In the nose of an underwater vehicle, a round camera housing and a small echo sounder look forward. One part should hold both between two upright plates. Two a year.

Datum: the camera's axis and front face. The housing is 52 mm across and can be gripped from 12 to 56 mm behind the face. The plates' inner faces are 48 mm to each side. Their holes, for countersunk M4 × 12 screws through 4 mm of plate, are 34 mm behind the face, 7 and 23 mm above the axis.

The sounder's axis is 57 mm above the camera's. It has an M10 stem, 24 mm long, with a 5 mm nut. The dome limits everything to 90 mm from the axis, and another camera's mount to 60 mm below it.

Camera and sounder weigh 0.3 kg; allow 30 N in any direction for knocks. The camera must slide and turn for aiming. Fresh water.

The camera must be adjustable and then held fast, so the part is a slit collar with arms. At two a year, sintered PA12 makes collar, arms and tab in one piece, and it does not corrode.

The bore is 52.1 mm with 7 mm of wall. Below it, a 3 mm slit runs between two ears, and one M4 screw, 38 mm under the axis, draws them together.

The arms fill the 96 mm between the plates. They are 16 mm thick, centred on the plates' holes, and 30 mm high, to take both screws on each side. Threads in nylon would wear, so each screw gets a heat-set metal insert, 8 mm long.

A tab 22 mm wide rises to the sounder, with a 10.5 mm hole. Its 16 mm and the 5 mm nut fit the 24 mm stem.

The part in CadQuery (millimetres):

```python
"""Camera clamp: a slit collar with arms to the plates, and a tab for the echo sounder.
The origin lies on the camera's axis, 34 behind its front face; Z points forward and Y up."""

import cadquery as cq

HULL_R = 140
SOUNDER_Z = 57
PORT_THREAD = 10
PLATE_Y = 48
CAMERA_D = 52
CLAMP_T = 16
CLAMP_WALL = 7
CLAMP_ARM = 30
CLAMP_SCREWS_Y = (7, 23)
CLAMP_EAR = 38
INSERT_D, INSERT_LENGTH = 5.6, 8  # holes for heat-set inserts M4 in printed pieces
CLEAR = {3: 3.4, 4: 4.5, 5: 5.5, 6: 6.6, 8: 9}

CLAMP_EAR_W, SLIT = 23, 3


def make_belly_clamp():
    """A slit collar with arms to the nose plates."""
    arms = cq.Workplane("XY").box(2 * PLATE_Y, CLAMP_ARM, CLAMP_T, centered=(True, False, True))
    ears = (
        cq.Workplane("XY")
        .center(0, -(CLAMP_EAR + 6) / 2)
        .box(CLAMP_EAR_W, CLAMP_EAR + 6, CLAMP_T)
    )
    bore = cq.Workplane("XY").circle(CAMERA_D / 2 + 0.05).extrude(CLAMP_T, both=True)
    slit = cq.Workplane("XY").center(0, -HULL_R / 2).box(SLIT, HULL_R, 2 * CLAMP_T)
    clamp = (
        cq.Workplane("XY")
        .circle(CAMERA_D / 2 + CLAMP_WALL)
        .extrude(CLAMP_T / 2, both=True)
        .union(arms)
        .union(ears)
        .cut(bore)
        .cut(slit)
    )

    for s in (1, -1):
        inserts = (
            cq.Workplane("YZ", origin=(s * PLATE_Y, 0, 0))
            .pushPoints([(y, 0) for y in CLAMP_SCREWS_Y])
            .circle(INSERT_D / 2)
            .extrude(-s * (INSERT_LENGTH + 2))
        )
        clamp = clamp.cut(inserts)

    ear_insert = (
        cq.Workplane("YZ", origin=(-CLAMP_EAR_W / 2, -CLAMP_EAR, 0))
        .circle(INSERT_D / 2)
        .extrude(INSERT_LENGTH)
    )
    ear_screw = (
        cq.Workplane("YZ", origin=(0, -CLAMP_EAR, 0))
        .circle(CLEAR[4] / 2)
        .extrude(CLAMP_EAR_W / 2 + 1, both=True)
    )
    return clamp.cut(ear_insert).cut(ear_screw)


tab = (
    cq.Workplane("XY")
    .center(0, SOUNDER_Z / 2)
    .slot2D(SOUNDER_Z + 22, 22, 90)
    .extrude(CLAMP_T / 2, both=True)
    .cut(cq.Workplane("XY").circle(CAMERA_D / 2 + CLAMP_WALL / 2).extrude(CLAMP_T, both=True))
)
sounder_hole = (
    cq.Workplane("XY")
    .center(0, SOUNDER_Z)
    .circle((PORT_THREAD + 0.5) / 2)
    .extrude(CLAMP_T, both=True)
)

result = make_belly_clamp().union(tab).cut(sounder_hole)
```
